Design a cross member that holds the two side walls of a benchtop instrument 401 mm apart; the same part serves behind the door and above the scanner, so 200 a year are needed. Measured from the beam's centre, two M4 screws enter each end 5 mm above and below the middle, two hinge posts with seats 20 mm high stand against the front face at x ±160 and are held by M4 screws from behind at the same two heights, two 4 mm pins at x ±110 are pressed in and stand out behind to hold the roof, and a cable clip needs an M3 thread in the rear face at x -30, 6 mm below the middle. The roof's flange leaves 12.5 mm behind the posts' seats, and each hinge pin, 37 mm above the beam's middle, brings up to 47 N from gas springs, door and hand.

This is a plain bar of 401 x 12 x 20 mm, milled from 6061-T6 and anodised black. Both places get the same drilling, and each leaves some holes unused; that saves a second part at 200 a year.

The height of 20 mm gives the hinge posts their full seat. The depth of 12 mm stays 0.5 mm clear of the roof's flange and holds the 4 mm grooved roof pins over three diameters in drilled holes.

Each hinge pin pushes with up to 47 N, 40.5 mm from the beam's end. Across the two 4.5 mm screw holes the section modulus is (20 - 9) × 12² / 6 = 264 mm³, so the stress is about 47 × 40.5 / 264 = 7 MPa.

The pin also twists the beam, with 47 × 37 = 1740 N·mm. One screw at each end would let it turn. Two screws 10 mm apart hold it with about 174 N each. Their threads are 10 mm deep.

CAD program (build123d, mm):

```python
"""Beam."""

from build123d import *

HALF = 220
GAP = 0.5
SHEET = 1.5
SIDES = (-1, 1)
ARM_X, ARM_T, POST_T = 169.5, 10, 8
POST_X = ARM_X - ARM_T / 2 - GAP - POST_T / 2
FRAME_T = 8
COVER_POST = 10
FRAME_OUT = HALF - SHEET - COVER_POST
FRAME_X = FRAME_OUT - FRAME_T
BEAM_W, BEAM_H = 12, 20
BEAMS = [(51, 450), (362, 458)]
ROOF_PINS = (-110, 110)
G18, RMS, C_MOUNT = 9.73, 20.32, 25.4  # major diameters of G1/8, the RMS objective thread and the C-mount
OPTIC_Y = 272
HEAD_CLIP = (-30, BEAMS[1][0] - OPTIC_Y)
PITCH = {3: 0.5, 4: 0.7, 5: 0.8, 6: 1, 8: 1.25, G18: 0.907, RMS: 0.706, C_MOUNT: 0.794}
UP = (0, 0, 1)
RIGHT = (1, 0, 0)
BACK = (0, 1, 0)
BELOW = (Align.CENTER, Align.CENTER, Align.MAX)
CUT = Mode.SUBTRACT


def seats(way, level, points=((0, 0),)):
    """Places on a face that looks along way at that level; points give the other two coordinates."""
    k = [abs(v) for v in way].index(1)
    across = RIGHT if k == 2 else Vector(UP).cross(Vector(way))
    return [Plane((*p[:k], level, *p[k:]), across, way).location for p in points]


def both_sides(x, points, inward=False):
    return [p for s in SIDES for p in seats((-s if inward else s, 0, 0), s * x, points)]


def row(values, v=0):
    return [(u, v) for u in values]


def holes(places, d, depth):
    with Locations(*places):
        Cylinder(d / 2, depth, align=BELOW, mode=CUT)


def tapped(places, d, depth):
    """Blind threads, drilled three pitches deeper."""
    holes(places, d, depth)
    holes(places, round(d - PITCH[d], 1), depth + 3 * PITCH[d])


# The front one carries the hinges and the roof's pins, the rear one the scanner's cable
with BuildPart() as beam:
    Box(2 * FRAME_X, BEAM_W, BEAM_H)
    tapped(both_sides(FRAME_X, [(0, -5), (0, 5)]), 4, 10)
    holes(seats(BACK, BEAM_W / 2, [(s * POST_X, z) for s in SIDES for z in (-5, 5)]), 4.5, BEAM_W)
    holes(seats(BACK, BEAM_W / 2, row(ROOF_PINS)), 4, BEAM_W)
    tapped(seats(BACK, BEAM_W / 2, [(HEAD_CLIP[0], -6)]), 3, 7)

result = beam.part
```
